- Carries a pipette's fine steel piston rod and links it to the setting screw.
- Datum: the screw's lower end face at rest; depths downwards. The screw has a 90° countersink, 2.4 mm across, and turns against the holder.
- Rod: 0.603 mm across, from 89 to 115 mm down. It must not work loose.
- Return spring: 5 mm inside, 6 mm outside. It pushes up at 2.3 mm down with 3 to 5 N and stands 41 mm down.
- Guide bush from 38 to 47 mm down, with a 2.2 mm bore.
- Below it is a seal spring, 2.4 mm inside. A seal support lies 107.5 mm down.
- Surrounding bore: 8.2 mm at the top, 7.8 mm where the stroke ends.
- Stroke 11.75 mm. Seal drag is below 1 N.
- Autoclaved at 121 °C.
- Make 50,000 a year.

The holder is long and thin, and its length has to survive steam. PPS with 40% glass is stiff and takes up almost no water. I mould it directly over the rod, which it grips for 6 mm. The rod is smooth there, so whether the grip lasts through repeated steam is to be tested.

The lower end is 95 mm down. After the 11.75 mm stroke it stops 0.75 mm short of the seal support. The stalk is 2 mm across, to pass the bush and the seal spring. It carries only the seal's drag, since the return spring pushes on the head. Above the bush's reach it thickens to 4 mm, inside the return spring.

The head is 7.2 mm across, with 0.3 mm a side where the bore is tightest. On top a blunt 90° cone sits in the screw's countersink. It centres the holder and lets the screw turn on it.

The mould parts along the axis, so the stalk needs no long draft. A flat 0.6 mm deep on the head holds the gate.

CAD program (build123d, mm):

```python
"""Piston holder. Z runs up from its lower end, which is 95 mm below the brief's datum.

ROD_TIP, SPINDLE_Z, HOLDER_HEAD and HOLDER_Z are heights over the pipette's nose, 133 mm below that datum.
"""

from build123d import *

GATE_FLAT = 0.6  # the depth of a flat that keeps a gate's vestige off the next piece
ON_BASE = (Align.CENTER, Align.CENTER, Align.MIN)
ROD_D, ROD_TIP, ROD_L, ROD_GRIP = 0.603, 18, 26, 6
SPINDLE_Z = 133
PIVOT_R = 1.2
HOLDER_HEAD = 130.7
HOLDER_Z, STALK_R, STALK_L, SHANK_R, HOLDER_R = ROD_TIP + ROD_L - ROD_GRIP, 1, 70, 2, 3.6


def profile(*points):
    """A face in the XZ plane, to be revolved or extruded."""
    return Face(Wire.make_polygon([(x, 0, z) for x, z in points]))


head, point = HOLDER_HEAD - HOLDER_Z, SPINDLE_Z - HOLDER_Z + PIVOT_R
with BuildPart() as holder:
    revolve(profile((0, 0), (STALK_R - 0.2, 0), (STALK_R, 1), (STALK_R, STALK_L), (SHANK_R, STALK_L + 3), (SHANK_R, head - 0.03), (HOLDER_R, head + 0.02),
                    (HOLDER_R, head + 1.7), (1.6, point - 1.6), (0.4, point - 0.4), (0, point - 0.4)), Axis.Z)
    Cylinder(ROD_D / 2, ROD_GRIP, align=ON_BASE, mode=Mode.SUBTRACT)
    split(bisect_by=Plane.YZ.offset(HOLDER_R - GATE_FLAT), keep=Keep.BOTTOM)  # the gate's flat

result = holder.part
```
